- One of the 11 later-mating contacts in a hard drive's 22-way plug; 33,000,000 a year.
- Datum: the root of the plug's tongue, and the tongue's contact face.
- Tip: 4.0 mm ahead of the root. The earlier-mating contacts reach 4.5.
- The contact lies flush in the face of a moulded tongue, and a sprung mate slides along it.
- Tail: soldered flat to the underside of a circuit board, 0.785 mm above the contact face. The board's edge is 2.5 behind the root; its pads lie 3.5 to 6 behind it.
- Neighbours stand at a pitch of 1.27.
- Current: up to 1.5 A. Plugged under power, 5 to 60 °C.

The current is modest, so wear and forming decide the material. Phosphor bronze strip bends without cracking and conducts well enough: over about 10 mm, a section of 0.84 x 0.2 has some 6.5 mΩ and makes 15 mW at 1.5 A. Gold over nickel keeps the sliding face from tarnishing.

The width of 0.84 leaves 0.43 of plastic between neighbours at the 1.27 pitch.

From the tip the strip runs straight through the tongue to 2.9 behind the root. There it climbs at 45° to the board's level and ends in a flat tail, about 1.6 long, on the pad. The climb starts behind the tongue, so the whole sliding length stays flat.

Both bends run across the strip with an inner radius of 0.4, twice the thickness. A progressive die can therefore form it on a carrier, which also holds the row at its pitch for moulding.

The part in CadQuery (millimetres):

```python
"""Short contact. Its origin is at the tongue's root, 0.2 below the contact face; +y runs back to the tail, +z up to the board."""

import math

import cadquery as cq

HEIGHT = 26
BOARD_Z = 23.9
PLUG_Z = HEIGHT - 3.5
TONGUE_T = 1.23
TONGUE_Y = (68.3, 73.2)
CONTACT_W = 0.84
CONTACT_T = 0.2
CONTACT_R = 0.4
SHORT_TIP = 72.3
JOG_Y = 65.2
TAIL_Y = 62.6
CONTACT_Z = PLUG_Z + TONGUE_T / 2 - CONTACT_T


def contact_path(tip):
    """From the tip, along the tongue, and up to the solder tail."""
    middle, rise = CONTACT_T / 2, BOARD_Z - CONTACT_T - CONTACT_Z
    return [(TONGUE_Y[0] - y, middle + z) for y, z in ((tip, 0), (JOG_Y, 0), (JOG_Y - rise, rise), (TAIL_Y, rise))]


path = contact_path(SHORT_TIP)
width = CONTACT_W
thickness = CONTACT_T
radius = CONTACT_R

# The two 45 degree bends start and end this far from their corners
setback = (radius + thickness / 2) * math.tan(math.radians(22.5))
diagonal = setback * math.sqrt(0.5)
start, lower, upper, end = path

line = (
    cq.Workplane("YZ")
    .moveTo(*start)
    .lineTo(lower[0] - setback, lower[1])
    .tangentArcPoint((lower[0] + diagonal, lower[1] + diagonal), relative=False)
    .lineTo(upper[0] - diagonal, upper[1] - diagonal)
    .tangentArcPoint((upper[0] + setback, upper[1]), relative=False)
    .lineTo(*end)
    .wire()
)

result = cq.Workplane("XZ", origin=(0, *start)).rect(width, thickness).sweep(line)
```
